Four switch leads, each a twisted pair of PTFE-insulated wires, 2.7 mm across, run in slack loops between a fixed plate and a plate that travels 15 mm up and down below it. This is the shutter of a diffusion furnace. We need one clip that anchors the leads at either end of the loops.

It has two places. One is the end face of the moving plate, 10 mm high, with an M4 thread at mid-height. There the clip points down, turned 30° from vertical, and the fixed plate comes as close as 7 mm above the thread's centre. The other is an M4 thread in the fixed plate's underside.

Leads are pressed in by hand once the clip is mounted. They must stay apart, and their insulation must not be cut. Only the leads' own weight and pull load it. The room is clean: no shed dust, paint or bare copper alloy. Make 240 a year, two for each shutter.

Acetal suits the clean room. The walls between the seats, 1.4 mm thick and 2.3 mm high, are too stiff to spread for a whole lead, but each of its wires is only 2.7 / 2 = 1.35 mm thick, so the two are pressed in one after the other. Acetal is harder than their PTFE, so only rounded edges spare the insulation. At 240 a year no mould pays, so the clip is milled: a bar 26.5 x 8 x 7.5 mm with one 4.5 mm hole for an M4 screw.

Four seats lie in a row at 4 mm pitch, which leaves 1.4 mm between them. Each is 2.6 mm across, 0.1 less than the lead, so it grips. Its centre lies 1 mm below the face, which leaves a mouth narrower than the lead to hold it in.

Left sharp, the clip could cut the insulation: the lips of each mouth would be edges of 40°, and the seats' ends, where the loops flex, would be sharp too. So the lips, and all round the clip's two long sides, where the seats end, the edges are rounded by 0.2 mm. That widens the mouths from 1.7 to 2.1 mm, still 0.6 mm less than the lead.

The first seat is 7 mm from the screw, so its lead clears the 7 mm screw head by about 2 mm. Behind the screw the bar runs on for only 4.5 mm. Turned by 30°, its upper corner then rises 4.5 cos 30° + 4 sin 30° = 5.9 mm, and stays 1.1 mm below the fixed plate.

The model, in FreeCAD:

```python
"""Wire clip. Its screw is at the origin. Each lead is pressed, wire after wire, into a seat of its own, which is narrower than the lead."""

import FreeCAD as App
import Part
from FreeCAD import Vector

CLEAR = {2: 2.4, 3: 3.4, 4: 4.5, 5: 5.5, 6: 6.6, 8: 9}
PAIR_D = 2.7
CLIP_X = (-4.5, 22)
CLIP_W = 8
CLIP_T = 7.5
CLIP_SEAT_D, CLIP_SEAT_Z, CLIP_SEATS = PAIR_D - 0.1, CLIP_T - 1, (7, 11, 15, 19)
LIP_R, END_R = 0.2, 0.19  # they spare the insulation; the ends' is a hair smaller, so that it can run on round the lips

clip = Part.makeBox(CLIP_X[1] - CLIP_X[0], CLIP_W, CLIP_T, Vector(CLIP_X[0], -CLIP_W / 2, 0))
clip = clip.makeFillet(1, [e for e in clip.Edges if e.BoundBox.YLength > CLIP_W / 2])

holes = [
    Part.makeCylinder(CLIP_SEAT_D / 2, CLIP_W + 2, Vector(x, -CLIP_W / 2 - 1, CLIP_SEAT_Z), Vector(0, 1, 0))
    for x in CLIP_SEATS
]
holes.append(Part.makeCylinder(CLEAR[4] / 2, CLIP_T + 2, Vector(0, 0, -1)))

clip = clip.cut(holes)

# Round the seats' lips, then all round the two long sides, where the seats end
first, last = CLIP_SEATS[0] - CLIP_SEAT_D / 2, CLIP_SEATS[-1] + CLIP_SEAT_D / 2
clip = clip.makeFillet(LIP_R, [e for e in clip.Edges if e.BoundBox.YLength > CLIP_W / 2 and first < e.BoundBox.XMin < last])
result = clip.makeFillet(END_R, [e for e in clip.Edges if abs(e.BoundBox.Center.y) > 0.4 * CLIP_W])
Part.show(result)
```
